Last piece of a robot arm: it turns with joint J7 and carries the force sensor and tool. Two per robot, 400 a year.

z = 0 is J7's seam, plus toward the tool.
- J7's output flange: Ø49.96, from z = 0.5 to 9. Around its rim at z = 5.5 are four M2.5 threads, at 45° and every 90° on, and two 4 mm dowel holes, at 22.5° and 157.5°.
- Sensor: its face must lie at z = 31. Customers' tools need six M4 threads on a 49 mm circle and a 32 mm pilot there, and the sensor's spigot is 3 mm long. A 4 mm dowel on the same circle, at 30°, sets its angle.

J7 turns ±360°. Four thin wires come out of its centre and must take that up in a loose coil about 30 mm across, before they end at the sensor's plug.

Load: 4 kg, 237 mm beyond the face, the 1 kg gripper that holds it, and 30 N m of peak torque about z. The arm is 60 mm across and gets splashed.

Everything here is round and on one axis, so the flange is turned from 6061, then drilled and tapped in a jig.

It is a ring, 60 mm outside and 30.7 mm long. A 50 mm bore takes J7's flange up to a step at z = 9. Beyond it a 40 mm chamber, 18 mm deep, holds the coil with room to open and close. At the tool face the bore narrows to the 32 mm pilot, 4 mm deep, for the sensor's 3 mm spigot.

The 10 mm wall round the chamber gives the M4 threads 2.5 mm of metal inside and 3.5 mm outside. Even with the gripper's weight taken as far out as the load, they bend the face by 5 x 9.81 x 0.237 = 11.6 N m, which puts 2 x 11.6 / (6 x 0.0245) = 158 N on the worst screw. The threads are 9 mm deep.

At 30 N m each radial dowel carries 600 N. Screws and dowels lie in a groove 0.8 mm deep and 8 mm wide, from z = 1.5 to 9.5, for a rubber band to seal them. The screws' countersinks are 6 mm across, which leaves 1 mm of floor on each side of them; in a groove 5.5 mm wide each would run 0.25 mm past it on both sides and let water in. The band's designer is asked for one 7.8 mm wide for this groove.

CAD program (CadQuery, mm):

```python
"""Wrist flange."""

from math import cos, radians, sin
import cadquery as cq

WRIST = 144
J7_SEAM = 113
PITCH = 0.7
TAP_DRILL = 3.3
SEAM_GAP = 0.3
BAND_AT = 5.5
FLANGE_TOP = 9
KEY_D = 4

D = 50  # reducer and seat
SKIN = 60  # the link round it
COUNT = 4  # screws in each ring
SIDE_SCREW = 2.5
BAND = round(2.24 * SIDE_SCREW + 2.4, 2)  # the groove's width: the screws' countersinks and 1 mm of floor on each side
SIDE_ANGLES = [45 + 360 * k / COUNT for k in range(COUNT)]
KEY_ANGLES = (90 / COUNT, 180 - 90 / COUNT)  # not opposite, so a link goes on one way only

GROOVE_DEEP = 0.8
TOOL_CIRCLE = 49
TOOL_FACE = WRIST - J7_SEAM
TOOL_PILOT = 32
THREAD_D = 4
THREAD_DEEP = 9


def polar(r, angle, z=0):
    return (r * cos(radians(angle)), r * sin(radians(angle)), z)


def band_plane(angle):
    """A workplane on the floor of the band's groove, looking outwards."""
    at = polar(SKIN / 2 - GROOVE_DEEP, angle, BAND_AT)
    return cq.Workplane(cq.Plane(origin=at, xDir=(0, 0, 1), normal=polar(1, angle)))


# The turned body, with the band's groove
r, half = SKIN / 2, BAND / 2
profile = [
    (TOOL_PILOT / 2, TOOL_FACE),
    (r, TOOL_FACE),
    (r, BAND_AT + half),
    (r - GROOVE_DEEP, BAND_AT + half),
    (r - GROOVE_DEEP, BAND_AT - half),
    (r, BAND_AT - half),
    (r, SEAM_GAP),
    (D / 2, SEAM_GAP),
    (D / 2, FLANGE_TOP),
    (20, FLANGE_TOP),
    (20, TOOL_FACE - 4),
    (TOOL_PILOT / 2, TOOL_FACE - 4),
]
piece = (
    cq.Workplane("XZ")
    .polyline(profile)
    .close()
    .revolve(360, (0, 0), (0, 1))
    .faces(">Z")
    .edges()
    .chamfer(0.5)
    .faces("<Z")
    .edges(cq.selectors.RadiusNthSelector(-1))
    .chamfer(0.3)
    .faces("<Z")
    .edges(cq.selectors.RadiusNthSelector(0))
    .chamfer(0.5)
)

# Threads are plain at the major diameter; blind holes end in the drill's point
core, floor = TAP_DRILL / 2, THREAD_DEEP + 2 * PITCH
thread = (
    cq.Workplane("XZ")
    .polyline([
        (0, 0.5),
        (THREAD_D / 2, 0.5),
        (THREAD_D / 2, -THREAD_DEEP),
        (core, -THREAD_DEEP),
        (core, -floor),
        (0, -floor - 0.6 * core),
    ])
    .close()
    .revolve(360, (0, 0), (0, 1))
    .val()
)
for k in range(6):
    piece = piece.cut(cq.Workplane(obj=thread.translate(cq.Vector(*polar(TOOL_CIRCLE / 2, 60 * k, TOOL_FACE)))))

# The tool's dowel, reamed flat
piece = (
    piece.copyWorkplane(cq.Workplane("XY", origin=(0, 0, TOOL_FACE)))
    .pushPoints([polar(TOOL_CIRCLE / 2, 30)[:2]])
    .hole(KEY_D, 6.5)
)

# The radial screws under a band
through = (SKIN - D) / 2 + 0.5
for angle in SIDE_ANGLES:
    piece = (
        piece.copyWorkplane(band_plane(angle))
        .pushPoints([(0, 0)])
        .cskHole(SIDE_SCREW + 0.2, round(2.24 * SIDE_SCREW + 0.4, 2), 90, through)
    )

# The radial dowels under a band: they clock a link on its module and carry the torque
for angle in KEY_ANGLES:
    piece = piece.copyWorkplane(band_plane(angle)).pushPoints([(0, 0)]).hole(KEY_D, through)

result = piece
```
